- Holds an action camera on a drone's nose, looking 10 to 15° up; fitted and removed by hand.
- Camera: 117 g, 62 mm wide, 44.4 to 44.9 high, 24 to 24.6 deep. The lens block fills the front's left half from 15 mm up; a screen is on the right, 18 to 37 mm up; the shutter button is on top, right. All stay free.
- Datum: top of the plate below, x to the tail. M3 button-head screws from above at (-46.25, ±14.25) and (-5, ±13.5); a straight 2 mm hex driver with a 3 mm shank must reach them.
- Duct lips beside the front screws leave 37 mm of width up to 1.5 mm height. Total height under 70 mm.
- Must hold the camera against 12 N forward or sideways, and soften vibration.
- 300 a year, used daily.

A stretchy sleeve needs no latch, so the cage is TPU. It is printed: 300 a year would not repay a mould with slides for pocket, windows and hollows, and a print needs no draft. A print may be 0.3 mm off, which still leaves 0.5 mm of the least pinch, 0.8 mm.

The pocket, 24.6 × 45 mm and tilted 13°, is open at both sides. The camera slides in from the left until its lens block meets the window's edge. Two ribs and a roof pad, 1.4 mm high and ramped, bend the 1.8 to 2 mm walls outward: the camera is pinched by 0.8 to 1.4 mm in depth and 0.8 to 1.3 mm in height. Holding 12 N sideways rests on friction and is to be tested.

A raised rim guards the lens, a hoop frames the screen, and a notch frees the button.

The base is 2 mm thick and 36 mm wide. Flutes 6 mm across let the front screws go straight down. The leaning back stops 1.6 mm short of the rear screws' axes, just enough for the driver, whose shank takes 1.5 mm; if the print is 0.3 mm off there, the shank pushes the soft back 0.2 mm aside. Two hollows keep the wedge under the pocket from being one thick lump.

The part in CadQuery (millimetres):

```python
"""Camera cage. A stretchy sleeve that the action camera enters from the left, until its lens meets the rim. The origin lies on the top plate, over the frame's middle."""

from math import atan2, cos, degrees, hypot, radians, sin, sqrt, tan
import cadquery as cq

POST_PITCH_X, POST_PITCH_Y = 92.5, 28.5
POST_X, POST_Y = POST_PITCH_X / 2, POST_PITCH_Y / 2
CAGE_SCREW_X, CAGE_SCREW_Y = -5, 13.5
M3_CLEAR = 3.2
EAR_R = 3.75
TOP_HALF_W = POST_Y + EAR_R
NOSE_R = 18
WINDOW_X, WINDOW_Y, WINDOW_L, WINDOW_W, WINDOW_R = -27.5, 7, 19, 10.5, 2.5  # plan of the two hollows under the wedge
CAGE_TILT = 13
POCKET_X, POCKET_Z = -18.7, 4.6  # the pocket's rear lower edge, above the top plate
POCKET_DEPTH, POCKET_H, POCKET_R = 24.6, 45, 1.2  # for the body of a GoPro HERO5 to 7, from 24 x 44.4 to 24.6 x 44.9
MOUTH_FLARE, MOUTH_L = 0.4, 1  # lead-in on the left
RIB_H, RIB_W, RIB_RAMP, RIB_LOW, RIB_HIGH = 1.4, 2, 8, 10, 37.5
GRIP_L, GRIP_RAMP, GRIP_FROM = 14, 15, 18  # the pad lies ahead of the shutter button's way in
BACK_T, FRONT_T, ROOF_T, FLOOR_T = 2, 1.8, 2, 1.8
CAGE_EDGE_R, BROW_R = 2, 0.8
BASE_T = 2
CHIN_X, CHIN_R, JAW_DEPTH = -37.5, 1, 22  # the throat between the base and the pocket's underside
HEEL_R = 3
FORK_X, FORK_CORNER_R = -11, 2  # the base forks into its two rear ears
HOLLOW_ROOF_T = 2.5  # over the two hollows under the wedge
DRIVER_WAY_D = 6  # flutes in chin and lens rim, down which the front screws go straight in
LENS_Y, LENS_SILL, LENS_R = 1.5, 15, 6  # the lens window is open to the left
LENS_RIM_H, LENS_RIM_W, LENS_RIM_FOOT = 3.6, 2.5, 7.5
SCREEN_Y, SCREEN_W, SCREEN_SILL, SCREEN_H, SCREEN_R = 4.5, 18.5, 18, 19, 2.5
HOOP_T, HOOP_DEPTH = 2, 4
BUTTON_Y, BUTTON_FROM, BUTTON_TO, BUTTON_R = 9.5, 3, 17.5, 2  # notch for the shutter button
SIDES = (-1, 1)
POSTS = [(sx * POST_X, sy * POST_Y) for sx in SIDES for sy in SIDES]
CAGE_SCREWS = [(CAGE_SCREW_X, s * CAGE_SCREW_Y) for s in SIDES]
WINDOWS = [(WINDOW_X, s * WINDOW_Y) for s in SIDES]


def rounded_rect(length, height, radius):
    """A centred rectangle with rounded corners."""
    return cq.Sketch().rect(length, height).vertices().fillet(radius)


def forked_nose(end_x):
    """The plan that top plate and cage share: two ears round the front screws, a hollow between, straight sides back to end_x."""
    centre_x = -POST_X - sqrt((NOSE_R + EAR_R) ** 2 - POST_Y**2)
    reach = hypot(centre_x + POST_X, POST_Y)
    touch_x = -POST_X + (centre_x + POST_X) * EAR_R / reach
    touch_y = POST_Y - POST_Y * EAR_R / reach
    return (
        cq.Workplane("XY")
        .moveTo(end_x, TOP_HALF_W)
        .lineTo(-POST_X, TOP_HALF_W)
        .threePointArc((-POST_X - EAR_R, POST_Y), (touch_x, touch_y))
        .threePointArc((centre_x + NOSE_R, 0), (touch_x, -touch_y))
        .threePointArc((-POST_X - EAR_R, -POST_Y), (-POST_X, -TOP_HALF_W))
        .lineTo(end_x, -TOP_HALF_W)
        .close()
    )


def pocket_point(depth, height):
    """x and z in the cage of a point given from the pocket's back and floor."""
    tilt = radians(CAGE_TILT)
    return POCKET_X - depth * cos(tilt) + height * sin(tilt), POCKET_Z + depth * sin(tilt) + height * cos(tilt)


def pocket_plane(depth):
    """A plane parallel to the pocket's back, facing forward: its x runs to the left (-y), its y up from the floor."""
    x, z = pocket_point(depth, 0)
    tilt = radians(CAGE_TILT)
    return cq.Plane(origin=(x, 0, z), xDir=(0, -1, 0), normal=(-cos(tilt), 0, sin(tilt)))


def floor_plane(height):
    """A plane parallel to the pocket's floor, facing up: its x runs backward from the pocket's back."""
    x, z = pocket_point(0, height)
    tilt = radians(CAGE_TILT)
    return cq.Plane(origin=(x, 0, z), xDir=(cos(tilt), 0, -sin(tilt)), normal=(sin(tilt), 0, cos(tilt)))


def side_plane(depth, height, y):
    """A plane across the pocket at y, facing right (+y), tilted with the pocket: its x runs backward."""
    x, z = pocket_point(depth, height)
    tilt = radians(CAGE_TILT)
    return cq.Plane(origin=(x, y, z), xDir=(cos(tilt), 0, -sin(tilt)), normal=(0, 1, 0))


tilt = radians(CAGE_TILT)
face, roof = POCKET_DEPTH + FRONT_T, POCKET_H + ROOF_T
width = 2 * TOP_HALF_W
heel_height = (BASE_T - POCKET_Z + BACK_T * sin(tilt)) / cos(tilt)
heel, chin = pocket_point(-BACK_T, heel_height), (CHIN_X, BASE_T)
jaw = pocket_point(JAW_DEPTH, -FLOOR_T)
shell = [pocket_point(-BACK_T, roof), pocket_point(face, roof), pocket_point(face, -FLOOR_T)]


def lens_outline(depth, margin):
    """The lens window grown by margin; it runs out past the left side."""
    return (
        cq.Workplane(pocket_plane(depth))
        .center(width / 2 - LENS_Y, (LENS_SILL + POCKET_H) / 2)
        .placeSketch(rounded_rect(width + 2 * margin, POCKET_H - LENS_SILL + 2 * margin, LENS_R + margin))
    )


# Base with its four ears
fork = (
    cq.Workplane("XY")
    .center(FORK_X + width / 2, 0)
    .placeSketch(rounded_rect(width, 2 * (CAGE_SCREW_Y - EAR_R), FORK_CORNER_R))
    .extrude(BASE_T)
)
base = forked_nose(CAGE_SCREW_X + EAR_R).extrude(BASE_T).cut(fork).edges("|Z").edges(">X").fillet(EAR_R)

# Wedge and sleeve, one side view across the width
toe, tail = (jaw[0], BASE_T), (FORK_X, BASE_T)
sleeve = (
    cq.Workplane("XZ", origin=(0, TOP_HALF_W, 0))
    .polyline([(toe[0], 0), (tail[0], 0), tail, heel, *shell, jaw, chin, toe])
    .close()
    .extrude(width)
)
for (x, z), radius in [(p, CAGE_EDGE_R) for p in shell] + [(heel, HEEL_R), (chin, CHIN_R)]:
    sleeve = sleeve.edges(cq.selectors.NearestToPointSelector((x, 0, z))).fillet(radius)

# Rim round the lens, on a sloping foot
brow = (
    cq.Workplane(side_plane(face, roof / 2, -TOP_HALF_W))
    .placeSketch(rounded_rect(2 * LENS_RIM_H, roof, BROW_R))
    .extrude(width)
)
rim = (
    lens_outline(face, LENS_RIM_FOOT)
    .extrude(LENS_RIM_H, taper=degrees(atan2(LENS_RIM_FOOT - LENS_RIM_W, LENS_RIM_H)))
    .union(lens_outline(face, LENS_RIM_FOOT).extrude(-CAGE_EDGE_R))
    .intersect(brow)
)

# Hoop round the front screen
screen = (-SCREEN_Y - SCREEN_W / 2, SCREEN_SILL + SCREEN_H / 2)
hoop = (
    cq.Workplane(pocket_plane(POCKET_DEPTH))
    .center(*screen)
    .placeSketch(rounded_rect(SCREEN_W + 2 * HOOP_T, SCREEN_H + 2 * HOOP_T, SCREEN_R + HOOP_T))
    .extrude(HOOP_DEPTH)
)
cage = base.union(sleeve).union(rim).union(hoop)

# Pocket, and the lead-in at its mouth
pocket = (
    cq.Workplane(side_plane(POCKET_DEPTH / 2, POCKET_H / 2, -width))
    .placeSketch(rounded_rect(POCKET_DEPTH, POCKET_H, POCKET_R))
    .extrude(2 * width)
)
mouth = (
    cq.Workplane(side_plane(POCKET_DEPTH / 2, POCKET_H / 2, -TOP_HALF_W))
    .placeSketch(rounded_rect(POCKET_DEPTH + 2 * MOUTH_FLARE, POCKET_H + 2 * MOUTH_FLARE, POCKET_R + MOUTH_FLARE))
    .extrude(MOUTH_L, taper=degrees(atan2(MOUTH_FLARE, MOUTH_L)))
)
cage = cage.cut(pocket).cut(mouth)

# Windows for lens and screen
window_depth = POCKET_R + FRONT_T + LENS_RIM_H
lens_window = lens_outline(POCKET_DEPTH - POCKET_R, 0).extrude(window_depth)
screen_window = (
    cq.Workplane(pocket_plane(POCKET_DEPTH - POCKET_R))
    .center(*screen)
    .placeSketch(rounded_rect(SCREEN_W, SCREEN_H, SCREEN_R))
    .extrude(window_depth)
)
cage = cage.cut(lens_window).cut(screen_window)

# Ribs, ramped toward the mouth, and the pad, ramped both ways
for height, start in ((RIB_LOW, MOUTH_L - TOP_HALF_W), (RIB_HIGH, LENS_Y)):
    rib = (
        cq.Workplane(floor_plane(height))
        .center(-POCKET_DEPTH, 0)
        .polyline([(0, start), (RIB_H, start + RIB_RAMP), (RIB_H, TOP_HALF_W), (0, TOP_HALF_W)])
        .close()
        .extrude(RIB_W)
    )
    cage = cage.union(rib)
grip_top = GRIP_L / 2 - RIB_H / tan(radians(GRIP_RAMP))
grip = (
    cq.Workplane(pocket_plane(GRIP_FROM))
    .center(-LENS_Y, POCKET_H)
    .polyline([(GRIP_L / 2, 0), (-GRIP_L / 2, 0), (-grip_top, -RIB_H), (grip_top, -RIB_H)])
    .close()
    .extrude(RIB_W)
)
cage = cage.union(grip)

# Notch for the shutter button
notch = (
    cq.Workplane(floor_plane(roof))
    .center(-(BUTTON_FROM + BUTTON_TO) / 2, BUTTON_Y + width / 2)
    .placeSketch(rounded_rect(BUTTON_TO - BUTTON_FROM, width, BUTTON_R))
    .extrude(-ROOF_T)
)
cage = cage.cut(notch)

# Hollows under the wedge
below = cq.Workplane(floor_plane(-HOLLOW_ROOF_T)).rect(4 * POCKET_H, 4 * POCKET_H).extrude(-POCKET_H)
hollows = (
    cq.Workplane("XY")
    .pushPoints(WINDOWS)
    .rect(WINDOW_L, WINDOW_W)
    .extrude(POCKET_H)
    .edges("|Z")
    .fillet(WINDOW_R)
    .intersect(below)
)
cage = cage.cut(hollows)

# Screw holes, and the driver's way down to the front pair
screws = cq.Workplane("XY").pushPoints(POSTS[:2] + CAGE_SCREWS).circle(M3_CLEAR / 2).extrude(BASE_T)
driver_ways = (
    cq.Workplane("XY", origin=(0, 0, BASE_T)).pushPoints(POSTS[:2]).circle(DRIVER_WAY_D / 2).extrude(POCKET_H)
)
cage = cage.cut(screws).cut(driver_ways)

result = cage
```
